- Side plate of a robot's forearm; carries the wrist's bearing and the motor that pitches it. Datum: pitch axis in the arm's middle plane; x outward, z up the arm.
- Yoke: face x 30, M4 threads at y ±9, z 130 and 141.
- Motor, on the inner side: axis z 96, case 55 mm, face x 30, boss 32 mm, four M3 threads on a 42 mm circle at 45 degrees.
- Cranks of 41 mm diameter turn outside, from x 35.5, on both axes.
- Bearing bush: 27 mm outside; its 32 × 1 mm flange lies inside and stands 0.4 mm proud.
- Stop: a 4 × 8 mm dowel at z 19.5, standing out to x 38.5, takes the drive's 22 Nm.
- Two covers bear at x 35 and need M3 threads at y ±22, z 119.
- 100 a year.

Between the motor's face and the cranks there are 5.5 mm, so the cheek is a flat 5 mm plate. The motor's screws are countersunk flush, since a crank turns 0.5 mm over them.

The stop settles the alloy. 22 Nm at 19.5 mm put 1,130 N on a dowel that sits only 4.5 mm deep and is loaded outside the plate. The pressure at the hole's edge then reaches about 420 MPa. 6061 would crush; 7075-T6 holds.

The plate is 55 mm wide at the motor, like its case, and narrows toward the pitch axis. A recess 0.6 mm deep leaves the bush's flange 0.4 mm proud. All holes are square to one face, so the plate is milled from stock, then painted.

The part in FreeCAD (millimetres):

```python
"""Wrist drive cheek. The origin lies on the elbow's axis, so the pitch axis is at z = -293."""

import math
import FreeCAD as App
import Part
from FreeCAD import Vector

FOREARM = 293
CLEAR = {3: 3.4, 4: 4.5}
LEAD_IN = 0.5
DIAGONALS = (45, 135, 225, 315)
PLANETARY = {"boss": 32, "case_pcd": 42, "case_m": 3}
WRIST_CHEEK_X, YOKE_SCREWS = (30, 35), [(y, z) for y in (-9, 9) for z in (-152, -163)]
PITCH_MOTOR_Z = -197
WRIST_STOP = {"pin": 4, "r": 19.5}  # a dowel in this cheek ends the pitch at 72 degrees, before the rods that join the cranks meet
TRUNNION = {"seat": 27, "flange": 32, "flange_t": 1, "proud": 0.4}  # flanged plain bush
FORK_SCREWS = [(22, -174), (18, -254)]  # y, z of the covers' screws, on this cheek and on the one opposite, front and rear
X = Vector(1, 0, 0)


def polar(radius, angle):
    return radius * math.cos(math.radians(angle)), radius * math.sin(math.radians(angle))


def circle_of(diameter, angles):
    return [polar(diameter / 2, a) for a in angles]


def rounded_wire(points, level):
    """Closed outline across X through (y, z, corner radius)."""
    ends = []
    for before, here, after in zip([points[-1], *points], points, [*points[1:], points[0]]):
        p = Vector(level, *here[:2])
        u = (Vector(level, *before[:2]) - p).normalize()
        v = (Vector(level, *after[:2]) - p).normalize()
        radius, half = here[2], u.getAngle(v) / 2
        run = radius / math.tan(half)
        middle = p + (u + v).normalize() * (radius / math.sin(half) - radius)
        ends.append((p + u * run, middle, p + v * run))
    edges = []
    for (start, middle, end), following in zip(ends, [*ends[1:], ends[0]]):
        edges.append(Part.Arc(start, middle, end).toShape())
        if (following[0] - end).Length > 1e-5:
            edges.append(Part.LineSegment(end, following[0]).toShape())
    return Part.Wire(edges)


def mirrored(half):
    """A whole outline from the points of its right half."""
    return [*half, *[(-p[0], *p[1:]) for p in reversed(half)]]


def on(level, spots):
    """Points on a face across X, from their (y, z)."""
    return [Vector(level, y, z) for y, z in spots]


def drill(shape, spots, way, diameter, depth):
    return shape.cut([Part.makeCylinder(diameter / 2, depth, p, way) for p in spots])


def flared(at, way, mouth, diameter, depth):
    """A round cutter that narrows from its mouth at 45 degrees."""
    flare = (mouth - diameter) / 2
    cone = Part.makeCone(mouth / 2, diameter / 2, flare, at, way)
    return cone.fuse(Part.makeCylinder(diameter / 2, depth - flare, at + way * flare, way))


def countersink(shape, spots, way, size, depth):
    """For ISO 10642 heads."""
    for p in spots:
        shape = shape.cut(flared(p, way, 2.24 * size, CLEAR[size], depth))
    return shape


def seat(shape, at, way, diameter, depth):
    """A bored seat with its lead-in."""
    return shape.cut(flared(at, way, diameter + 2 * LEAD_IN, diameter, depth))


PITCH_MOTOR_SCREWS = [(y, PITCH_MOTOR_Z + z) for y, z in circle_of(PLANETARY["case_pcd"], DIAGONALS)]

inner, outer = WRIST_CHEEK_X
thickness = outer - inner
profile = mirrored([(19.5, -FOREARM - 20.5, 19), (27.5, -205, 60), (27.5, -168, 12), (14, -146, 3)])
plate = Part.Face(rounded_wire(profile, inner)).extrude(X * thickness)

recess = TRUNNION["flange_t"] - TRUNNION["proud"]
plate = drill(plate, [Vector(inner, 0, -FOREARM)], X, TRUNNION["flange"] + 1, recess)
plate = seat(plate, Vector(inner + recess, 0, -FOREARM), X, TRUNNION["seat"], thickness)
plate = drill(plate, on(inner, YOKE_SCREWS), X, CLEAR[4], thickness)
plate = drill(plate, on(inner, mirrored([FORK_SCREWS[0]])), X, 3, thickness)  # tapped M3

plate = seat(plate, Vector(inner, 0, PITCH_MOTOR_Z), X, PLANETARY["boss"], thickness)
plate = countersink(plate, on(outer, PITCH_MOTOR_SCREWS), -X, PLANETARY["case_m"], thickness)
plate = drill(plate, [Vector(inner, 0, WRIST_STOP["r"] - FOREARM)], X, WRIST_STOP["pin"], thickness)

result = plate
Part.show(result)
```
